- Lies between the earthed right wall of a 600 V switch box and the feet of three moulded pole housings.
- Datum, on the wall: y back from the cover's face, z up from the cover's lower edge.
- Feet: y 126 to 284, each 84 mm high, centred at z 91, 223 and 355.
- Each foot is drawn to the wall by four M6 screws at y 135.5 and 274.5, 26 mm above and below its centre. They enter 9 mm brass inserts flush with the foot, which are thus earthed.
- Each housing is split at mid-height. Live copper lies in the split, 16 mm from the foot.
- Behind each foot the copper runs on as a bare live strap. Its edge stays 17.5 mm from the wall up to y 340, then slants away to 40.5 mm at y 370.
- Required: 25.4 mm through air and over surfaces from live parts to earth.
- Free wall: y 60 to 388, z 23.5 to 422.5.
- Only the screws' clamping force acts on it. Air to 40 °C, 400 pieces a year.

The split in each housing is a surface path straight from live copper to the foot, only 16 mm long. On bare steel that would miss the 25.4 mm required. With an insulating sheet under the foot, the path must go on sideways to the nearest earthed insert: 16 + (26 − 4.5) = 37.5 mm.

A 1.5 mm sheet of GPO-3 does this. The glass-polyester laminate is flame resistant and stands being clamped under the screws. It is routed and drilled flat, with no tooling.

One sheet serves all three housings, so there is no joint between them for a path to follow. It measures 309 × 394 mm and runs 49 mm past the feet at the front, 102 mm at the back and 23 mm above and below. At the back it also stands between the wall and the bare straps, whose 17.5 mm of air alone would miss the 25.4 mm, so it must not be trimmed to the feet. Past its back edge, at y 386, the straps are 40.5 mm from the wall. Twelve 7.5 mm holes give the M6 screws 1.5 mm of play.

CAD program (OpenSCAD, mm):

```openscad
// Liner, drawn flat: x runs back from the cover's face, y up from the cover's lower edge.

$fn = 96;

HEIGHT = 446;
DEPTH = 400;
WALL = 2;
BACK = DEPTH - WALL;
MID = HEIGHT / 2;
POLE_PITCH = 132;
POLE_Z = [for (i = [-1, 0, 1]) MID + i * POLE_PITCH];
BOARD = 10;
POLE_Y = 205;
LINER_T = 1.5;
POLE_SCREW_Y = 69.5;
POLE_SCREW_Z = 26;
eps = 0.01;

module patch(xs, ys, r = 0) {
    offset(r = r)
        translate([xs[0] + r, ys[0] + r])
            square([xs[1] - xs[0] - 2 * r, ys[1] - ys[0] - 2 * r]);
}

module holes(d, points, depth) {
    for (p = points)
        translate([p[0], p[1], -eps])
            cylinder(d = d, h = depth + 2 * eps);
}

function about(size, middle = 0) = [middle - size / 2, middle + size / 2];

POLE_SCREWS = [
    for (z = POLE_Z, i = [-1, 1], j = [-1, 1])
        [POLE_Y + i * POLE_SCREW_Y, z + j * POLE_SCREW_Z]
];

difference() {
    linear_extrude(height = LINER_T)
        patch([77, BACK - BOARD - 2], about(394, MID), 4);
    holes(7.5, POLE_SCREWS, LINER_T);
}
```
